A piston in a 10 mm air bore has its seal groove open at the top, so that a PTFE ring can go on without being stretched. The groove then has to be closed.

- The groove's floor is 6.5 mm across, and the ring measures 9 x 10 x 2.3.
- The part is clamped between the brass piston's top, a land 5.9 mm across, and the shoulder of a 6 mm rod. The rod's 4.48 mm pilot is 3.3 mm long; it passes through and must still enter the piston by at least 1.5 mm.
- A rubber bumper, 8.2 mm across, rests on top and presses with up to 31 N at the end of the stroke.
- It must not touch the bore.
- Quantity: 120 a year.

A plain disc does this. It is turned and reamed from brass bar, the same metal as the piston.

The outside is 9.8 mm: 0.1 mm short of the bore all round, close enough to back the ring over most of its width. The 4.5 mm hole fits the rod's pilot, which centres the disc and so keeps that gap even.

At 1.5 mm thick it leaves 1.8 mm of the pilot for the piston. It is also stiff enough: with all 31 N at its rim, 2 mm outside the piston's land, the bending stress is 31 × 2 / (π × 5.9 × 1.5² / 6) = 9 MPa.

Only the upper edges are broken. The lower outside edge stays square, as it forms the side of the groove.

The model, in CadQuery:

```python
"""Seal retainer. It is clamped between the piston and the rod's shoulder."""

import cadquery as cq

BREAK = 0.3
PISTON_D = 9.8
RETAINER_T = 1.5  # it closes the seal's groove, so that the ring goes on unstretched
PILOT_D = 4.5

result = (
    cq.Workplane("XY")
    .circle(PISTON_D / 2)
    .circle(PILOT_D / 2)
    .extrude(RETAINER_T)
    .faces(">Z")
    .edges()
    .chamfer(BREAK)
)
```
